- Sets how far a bearing cartridge, and the mitre gear on it, stands from its mating gear.
- It lies between the cartridge's flange, 101 mm across, and a machined seat at the bottom of a 102 mm counterbore.
- The cartridge's spigot through it is 80 mm across.
- The flange has twenty M5 clearance holes at 18° steps on a 92 mm circle. One place in a wrist uses all twenty; two use only four.
- The gap to fill varies from 0.3 to 0.8 mm. The fitter measures it and picks a shim on the bench.
- Fully clamped, in gear oil. It must not rust in the stores.
- Three per wrist, 4,500 a year.

One outline in several thicknesses does the whole job. The ring is cut by laser from sheets of 0.3 to 0.8 mm, 0.5 mm being the nominal. The sheet sets the thickness, so no face needs machining. Stainless 304 keeps clean in the stores.

The outside matches the flange at 101 mm, so the flange is supported to its edge and the ring drops into the counterbore. The bore is 81 mm, 0.5 mm clear of the spigot all round, so the shim can't catch on it and tilt.

All twenty holes are cut, at 5.5 mm, though two places need only four. One stock of shims then fits every cartridge. The holes leave 1.75 mm of metal outside and 2.75 mm inside. That is narrow, but the ring is only ever squeezed flat.

The model, in FreeCAD:

```python
"""Backlash shim. Cut from sheets of 0.3 to 0.8; one is chosen at assembly, to set the cartridge's own mitre gear at its mounting distance, or 0.25 mm behind it for the two mitre gears in the wrist's head."""

import FreeCAD as App
import Part
from FreeCAD import Vector

CLEARANCE = {5: 5.5, 6: 6.6, 8: 9, 10: 11}
CARTRIDGE_D = 80
CARTRIDGE_FLANGE_D = 101
CARTRIDGE_CIRCLE = 92
SHIM_T = 0.5
CARTRIDGE_HOLES = [45 + 18 * k for k in range(20)]


def around(circle, angles, z=0):
    return [App.Rotation(Vector(0, 0, 1), a).multVec(Vector(circle / 2, 0, z)) for a in angles]


SHIM_BORE = CARTRIDGE_D + 1

shim = Part.makeCylinder(CARTRIDGE_FLANGE_D / 2, SHIM_T)
shim = shim.cut(Part.makeCylinder(SHIM_BORE / 2, SHIM_T))
holes = [Part.makeCylinder(CLEARANCE[5] / 2, SHIM_T, p) for p in around(CARTRIDGE_CIRCLE, CARTRIDGE_HOLES)]
shim = shim.cut(holes)

result = shim
Part.show(result)
```
